- Swinging arm that carries a robot's drive wheel, motor and gears.
- Datum: motor axis, also the swing axis; x toward the axle, y up, z = 0 at the motor's face.
- Motor behind z 0: 28 across, 38 long, boss 8, two M2.5 threads 17 apart along y.
- Gears on 3 mm pins at x 15 and 34.8; wheel shaft at x 58.4 in a 6 x 13 x 5 bearing, z -3 to 2. Gears fill z 3.3 to 13.2; tip radii 12.4, 16.3, 19.
- Cover on the rim at z 13.5, with 2.2 screws at (27, ±20.6) and (84, 0). Its spigots reach 1.2 into the case, 0.1 free all round. It holds the pins' far ends and the shaft's second bearing.
- Greased chassis saddles, 2.5 wide: bore 33.9 at z -1.5, 33.3 at z -35. Swing 21 degrees; the lever stops at the ends of a chassis slot, 4.6 wide and 33 to 36 above the swing axis.
- Tyre 80 across, z -17 to -1; its hub is open to z -5.
- Spring: 21 N at (-2.8, 52.3), z 2, pulling 10 degrees above x. Wheel load 19 N.
- Dust, hair. 5,000 yearly.

One moulding holds the motor, the pins' feet and the axle's inner bearing, so no second part's tolerance adds up between them there. The cover steadies the far ends of pins and axle. Its 0.1 play in the case shifts these together, so it adds only against the motor; between the gear centres there, the tolerance of the cover's own holes adds. PBT with 30% glass is stiff and takes up little water, which keeps those centres in place.

The pivot is a sleeve round the motor, 33.6 across at its root. The tyre passes 58.4 - 40 = 18.4 from the swing axis, so 1.6 stays free. Its wall is 2.7 at the root and 2.0 at the end, with draft inside and out.

The case has walls of 2 on a floor of 3. The pins press 2.2 into the floor, which stays closed beneath them against dust. The bearing sits in a boss that stands out 4.5, of which 3.5 lie inside the open hub, close to the wheel's load.

A lever 12 wide and 4 thick rises to the spring's eye. At the sleeve it carries 21 x 35.2 = 739 N mm, or 739/96 = 8 MPa. The upper stop bears 34.4 above the swing axis and bends the lever the same way. If the robot's whole 64 N stands on one wheel, 45 more than the spring holds, the stop adds 45 x 57.5/34.4 x 17.6 = 1324 N mm. That makes 2063/96 = 21 MPa, still low for this PBT.

The part in FreeCAD (millimetres):

```python
"""Right gearcase."""

import math
import FreeCAD as App
import Part
from FreeCAD import Vector

DRAFT = 1
DEEP_DRAFT = 0.6
SMALL_BOSS_D = 5
SMALL_PILOT_D = 1.7
FAR = 400
STAGES = [(0.5, 12, 48), (0.6, 13, 53), (0.8, 13, 46)]  # module, pinion teeth, wheel teeth
GEAR_U = [sum(m * (a + b) / 2 for m, a, b in STAGES[:k]) for k in range(4)]  # along the arm from the motor
ARM_L = GEAR_U[3]
ARM_TILT = 10
CASE_FLOOR, CASE_RIM, CASE_WALL, CASE_R = 3, 13.5, 2, (13.7, 23.7)
CASE_LUGS = [(27, 20.6), (27, -20.6), (ARM_L + 25.6, 0)]
GEAR_PIN_D = 3
GEAR_PIN_Z = 0.8
SLEEVE_R = 16.8
SLEEVE_L = 38
SLEEVE_DRAFT = 0.5
LEVER_L, LEVER_W, LEVER_T = 52, 12, 4
BEARING_Z, BEARING_SEAT_D, BEARING_BOSS_D = (-3, 14), 12.96, 17
WHEEL_MOTOR = dict(d=28, boss=8, screw=2.5, pitch=17)
EYE_L, EYE_W, EYE_HOLE, EYE_IN = 4.5, 4, 2.2, 0.3  # tongues for the springs' hooks


def tan(degrees):
    return math.tan(math.radians(degrees))


def polar(r, degrees, about=(0, 0)):
    return about[0] + r * math.cos(math.radians(degrees)), about[1] + r * math.sin(math.radians(degrees))


def link(a, ra, b, rb, z):
    """Two circles and their common tangents."""
    way = math.degrees(math.atan2(b[1] - a[1], b[0] - a[0]))
    side = math.degrees(math.acos((ra - rb) / math.dist(a, b)))
    a1, a2, a3 = [Vector(*polar(ra, way + t, a), z) for t in (side, 180, -side)]
    b1, b2, b3 = [Vector(*polar(rb, way + t, b), z) for t in (-side, 0, side)]
    return Part.Wire([
        Part.Arc(a1, a2, a3).toShape(),
        Part.LineSegment(a3, b1).toShape(),
        Part.Arc(b1, b2, b3).toShape(),
        Part.LineSegment(b3, a1).toShape(),
    ])


def block(a, ra, b, rb, wide, narrow, draft=DRAFT):
    """The link at the level wide, extruded to the level narrow with draft."""
    inset = abs(narrow - wide) * tan(draft)
    return Part.makeLoft([link(a, ra, b, rb, wide), link(a, ra - inset, b, rb - inset, narrow)], True, True)


def post(at, d, root, tip, draft=DRAFT):
    """A round boss or core pin, d across at its tip."""
    h = abs(tip - root)
    return Part.makeCone(d / 2 + h * tan(draft), d / 2, h, Vector(*at, root), Vector(0, 0, math.copysign(1, tip - root)))


def bore(at, d, a, b):
    return Part.makeCylinder(d / 2, b - a, Vector(*at, a))


def pilot(at, mouth, end, d):
    """The cored hole for a thread-forming screw."""
    return post(at, d - abs(end - mouth) * tan(DEEP_DRAFT), mouth, end, DEEP_DRAFT)


def case_body(ends, radii, lugs):
    """The open case of a drive, with the seat of the inner bearing at the first end."""
    body = block(ends[0], radii[0] + 0.15, ends[1], radii[1] + 0.15, 0, CASE_RIM, DEEP_DRAFT)
    body = body.multiFuse([post(at, SMALL_BOSS_D + 0.6, 0, CASE_RIM) for at in lugs])
    body = body.cut(block(ends[0], radii[0] - CASE_WALL, ends[1], radii[1] - CASE_WALL, CASE_RIM, CASE_FLOOR))
    body = body.fuse(post(ends[0], BEARING_BOSS_D, 0.5, BEARING_Z[0] - 1.5)).removeSplitter()
    holes = [bore(ends[0], BEARING_SEAT_D, BEARING_Z[0], CASE_FLOOR), bore(ends[0], 10.4, -FAR, 0)]
    holes += [pilot(at, CASE_RIM, CASE_FLOOR, SMALL_PILOT_D) for at in lugs]
    for hole in holes:
        body = body.cut(hole)
    return body.cut(post(ends[0], BEARING_SEAT_D, CASE_FLOOR, CASE_FLOOR - 0.5, 45))


def motor_screws(motor):
    return [(0, s * motor["pitch"] / 2) for s in (-1, 1)]


def motor_holes(motor, z0, z1):
    """For the motor's boss and screws."""
    holes = [((0, 0), motor["boss"] + 0.1)] + [(hole, motor["screw"] + 0.4) for hole in motor_screws(motor)]
    return [bore(at, d, z0, z1) for at, d in holes]


WHEEL_CASE = ([(ARM_L, 0), (0, 0)], CASE_R[::-1], CASE_LUGS)


def make_right_gearcase():
    case = case_body(*WHEEL_CASE)

    # the sleeve round the motor is the arm's pivot; the lever takes the spring and meets the stops
    foot = Vector(0, 0, -SLEEVE_L)
    sleeve = Part.makeCone(SLEEVE_R - SLEEVE_L * tan(SLEEVE_DRAFT), SLEEVE_R, SLEEVE_L, foot)
    sleeve = sleeve.cut(Part.makeCone(WHEEL_MOTOR["d"] / 2 + 0.45, WHEEL_MOTOR["d"] / 2 + 0.1, SLEEVE_L, foot))
    plate = Part.makeCylinder(SLEEVE_R, CASE_FLOOR - 0.5)

    x0 = CASE_R[0] - 1
    lever = Part.makeBox(LEVER_L + 4 - x0, LEVER_W, LEVER_T, Vector(x0, -LEVER_W / 2, 0))
    lever = lever.makeFillet(1, [e for e in lever.Edges if e.BoundBox.ZLength > LEVER_T / 2])
    tongue = Part.makeBox(EYE_W, LEVER_W / 2 + EYE_L, LEVER_T, Vector(LEVER_L - EYE_W / 2, -LEVER_W / 2 - EYE_L, 0))
    lever = lever.fuse(tongue).removeSplitter()
    lever = lever.cut(bore((LEVER_L, -LEVER_W / 2 - EYE_IN), EYE_HOLE, 0, LEVER_T))
    lever = lever.rotated(Vector(0, 0, 0), Vector(0, 0, 1), 90 + ARM_TILT)

    case = case.fuse(plate).fuse(sleeve).fuse(lever).removeSplitter()
    holes = motor_holes(WHEEL_MOTOR, 0, CASE_FLOOR)
    holes += [bore((u, 0), GEAR_PIN_D - 0.03, GEAR_PIN_Z, CASE_FLOOR) for u in GEAR_U[1:3]]
    for hole in holes:
        case = case.cut(hole)
    return case.removeSplitter()


result = make_right_gearcase()
Part.show(result)
```
